- Trough that catches condensate and stray oil under the pumps, heaters and valves of a circulator, above two compressors' electrical start boxes.
- Datum: floor, and the cabinet's middle.
- It lies on two ledges at 388 high, each 12 wide, on the inner faces of posts that stand 550 apart. It draws out to the rear for emptying.
- Flat plates close its left and right ends. Their toes reach 5 below its floor, in front of and behind each ledge, so it must be lifted 5 to draw it out.
- Most drips fall between 160 and 318 behind the middle. Two drain pipes end at 418 high.
- Room: a refrigerant line passes 140 behind the middle; the rear panel's folded edge begins at 338.
- The start boxes below reach from 190 to 260 behind the middle. An overflow must miss them.
- Warm air from the condenser passes by.
- 200 a year.

Water and oil must not reach the start boxes below, even when the tray is full. I therefore make the rear wall 16 mm high and the front one 20 mm. The tray spills over its rear edge, 336 mm behind the middle and 76 mm past the boxes.

Floor and both walls are one sheet, folded to a U, so no seam runs along the wet length. It is 186 mm deep and 544 mm wide, which leaves about 2 mm to each post with the end plates on, and rests 9 mm on each ledge. Up to the rear edge it holds 15.2 x 184 x 544 mm, about 1.5 L. The front wall stays 10 mm below the drain pipes, and 5 mm below them when the tray is lifted over its ledges, so the tray slides out under them.

0.8 mm is enough: full, it weighs some 23 N, and the folded walls carry that across at about 11 N/mm2.

304 stands the standing water without a coating. Laser cutting and two folds need no die for 200 a year.

The model, in FreeCAD, which still lacks the end plates and their toes:

```python
"""Drip tray. Hangs over the compressors in the condenser's warm air, which dries it, and draws out to the rear. Its rear wall is the lowest, so that it spills behind them. Its underside is z = 0, which lies 388 above the floor."""

import FreeCAD as App
import Part
from FreeCAD import Vector

DRIP_W = 544
DRIP_Y = (150, 336)
DRIP_H = 20
DRIP_T = 0.8
DRIP_WEIR = 4


def rounded_block(front, rear, bottom, top, r):
    """Block across the tray's width, its front and rear bottom edges rounded at radius r."""
    block = Part.makeBox(DRIP_W, rear - front, top - bottom, Vector(-DRIP_W / 2, front, bottom))
    edges = [e for e in block.Edges if e.BoundBox.ZMax < bottom + 0.01 and e.BoundBox.YLength < 0.01]
    return block.makeFillet(r, edges)


front, rear = DRIP_Y

# Folded sheet with an inside radius of one thickness
outside = rounded_block(front, rear, 0, DRIP_H, 2 * DRIP_T)
inside = rounded_block(front + DRIP_T, rear - DRIP_T, DRIP_T, DRIP_H + 1, DRIP_T)
trough = outside.cut(inside)

# Lower rear wall
weir = Part.makeBox(DRIP_W + 2, 4 * DRIP_T, DRIP_WEIR + 1, Vector(-DRIP_W / 2 - 1, rear - 2 * DRIP_T, DRIP_H - DRIP_WEIR))
trough = trough.cut(weir)

result = trough.removeSplitter()
Part.show(result)
```
